Each foot of a soccer robot needs a stiff base, 400 a year, that spreads an ankle torque of up to 48 N m to a glued-on rubber sole, so about 400 N at the toe's edge. Measured from the point under the ankle, two ankle lugs stand on top 31 mm ahead and behind, each with M4 threads 12 mm to either side; a heel post centred 59 mm behind, which rods pull up with about 1 kN, has M4 threads 11.5 mm fore and aft of its centre and 9 mm to either side, and two 3 mm pin holes at its centre line, also 9 mm out. A shoe cover with 2.5 mm walls surrounds it, reaching 122 mm ahead, 101 mm behind and 45 to 51 mm to each side, and takes 2.9 mm tapping screws from below at 104 mm ahead and 86 mm behind, 24 mm out.

What counts here is bending ahead of the front lug. I mill the plate from 6 mm thick 6061, with an outline 2.9 mm inside the shoe, so it clears the cover's leaning wall by about 0.25 mm at its top edge.

Between the front lug and the toe a 42 × 66 mm pocket, 3 mm deep, takes out weight. Its rear edge is the weakest section: 400 N × 78 mm = 31 N m on about 220 mm³ is roughly 140 MPa, around half of what 6061-T6 yields at.

All screws enter from below, so the sole needs a flat underside. The M4 heads are 2.2 mm high and sit in 2.4 mm counterbores, with 3.6 mm of metal left under them; the cover's screws are sunk by 3 mm. Two 3 mm dowels are pressed in under the heel post, so that the rods' slanting pull doesn't rest on screw friction alone.

CAD program (build123d, mm):

```python
"""Foot plate."""

import math
from build123d import *

CLEAR = {2: 2.4, 2.5: 2.9, 3: 3.4, 4: 4.5, 5: 5.5, 6: 6.6}
SPOT = {2: 4.5, 2.5: 5.5, 3: 6.2, 4: 8, 5: 10}  # counterbores
PINNED = 0.02
WALL = 2.5
FOOT_LINE = [(-101, -45, 34), (-20, -46, 200), (70, -51, 200), (122, -47, 36), (122, 47, 36), (70, 51, 200), (-20, 46, 200), (-101, 45, 34)]
SOLE = 8
FOOT_PLATE = 6
CLEVIS_X, CLEVIS_T, CLEVIS_SCREWS = 27, 8, 24
POST_FOOT = (-76, -42)
POST_SCREWS = (23, 18)
FOOT_SCREWS = [(-86, 24), (-86, -24), (104, 24), (104, -24)]
DOWN = (Align.CENTER, Align.CENTER, Align.MAX)


def corners(dx, dy, x=0, y=0):
    return [(x + a * dx / 2, y + b * dy / 2) for a in (-1, 1) for b in (-1, 1)]


def outline(points, plane=Plane.XY):
    """A sketch through corner points; a third number rounds that corner."""
    stops = []
    for k, p in enumerate(points):
        here = Vector(*p[:2])
        if len(p) == 2:
            stops.append((here, None, here))
            continue
        a, b = ((Vector(*q[:2]) - here).normalized() for q in (points[k - 1], points[(k + 1) % len(points)]))
        half = math.acos(a.dot(b)) / 2
        stops.append((here + a * (p[2] / math.tan(half)), here + (a + b).normalized() * (p[2] / math.sin(half) - p[2]), here + b * (p[2] / math.tan(half))))
    edges = []
    for (start, mid, end), following in zip(stops, stops[1:] + stops[:1]):
        if mid is not None:
            edges.append(Edge.make_three_point_arc(start, mid, end))
        edges.append(Edge.make_line(end, following[0]))
    return upright(Face(Wire(edges)), plane)


def upright(face, plane):
    return plane * (face if face.normal_at().Z > 0 else -face)


def oblong(dx, dy, radius, x=0, y=0, plane=Plane.XY):
    return outline([(x + a * dx / 2, y + b * dy / 2, radius) for a, b in ((-1, -1), (1, -1), (1, 1), (-1, 1))], plane)


def drilled(d, depth):
    """Cuts along -z at the current locations, as does counterbored() below."""
    Cylinder(d / 2, depth, align=DOWN, mode=Mode.SUBTRACT)


def counterbored(m, sunk, depth):
    drilled(SPOT[m], sunk)
    drilled(CLEAR[m], depth)


def on(plane, points):
    """Places for holes: points on a plane or a place."""
    place = plane if isinstance(plane, Location) else Location(plane)
    return Locations(*(place * Pos(*p) for p in points))


def top(z):
    return Pos(0, 0, z)


def under(z):
    return Pos(0, 0, z) * Rot(0, 180, 0)


FOOT_TOP = SOLE + FOOT_PLATE
CLEVIS_HOLES = corners(2 * CLEVIS_X + CLEVIS_T, CLEVIS_SCREWS)
POST_HOLES = corners(*POST_SCREWS, sum(POST_FOOT) / 2)
POST_PINS = [(sum(POST_FOOT) / 2, k * POST_SCREWS[1] / 2) for k in (-1, 1)]


def foot_corners(inset, sx=1, sy=1):
    return [(sx * x - math.copysign(inset, x) * (r < 100), sy * y - math.copysign(inset, y), r * min(sx, sy) - inset) for x, y, r in FOOT_LINE]


def foot_line(z, *size):
    return outline(foot_corners(*size), Plane.XY.offset(z))


with BuildPart() as plate:
    extrude(foot_line(SOLE, WALL + 0.4), FOOT_PLATE)
    extrude(oblong(42, 66, 8, 65, 0, Plane.XY.offset(FOOT_TOP)), -3, mode=Mode.SUBTRACT)
    with on(top(FOOT_TOP), POST_PINS):
        drilled(3 - PINNED, FOOT_PLATE)
    with on(under(SOLE) * Rot(0, 0, 180), CLEVIS_HOLES + POST_HOLES):
        counterbored(4, 2.4, FOOT_PLATE)
    with on(under(SOLE) * Rot(0, 0, 180), FOOT_SCREWS):
        counterbored(3, 3, FOOT_PLATE)

result = plate.part
```
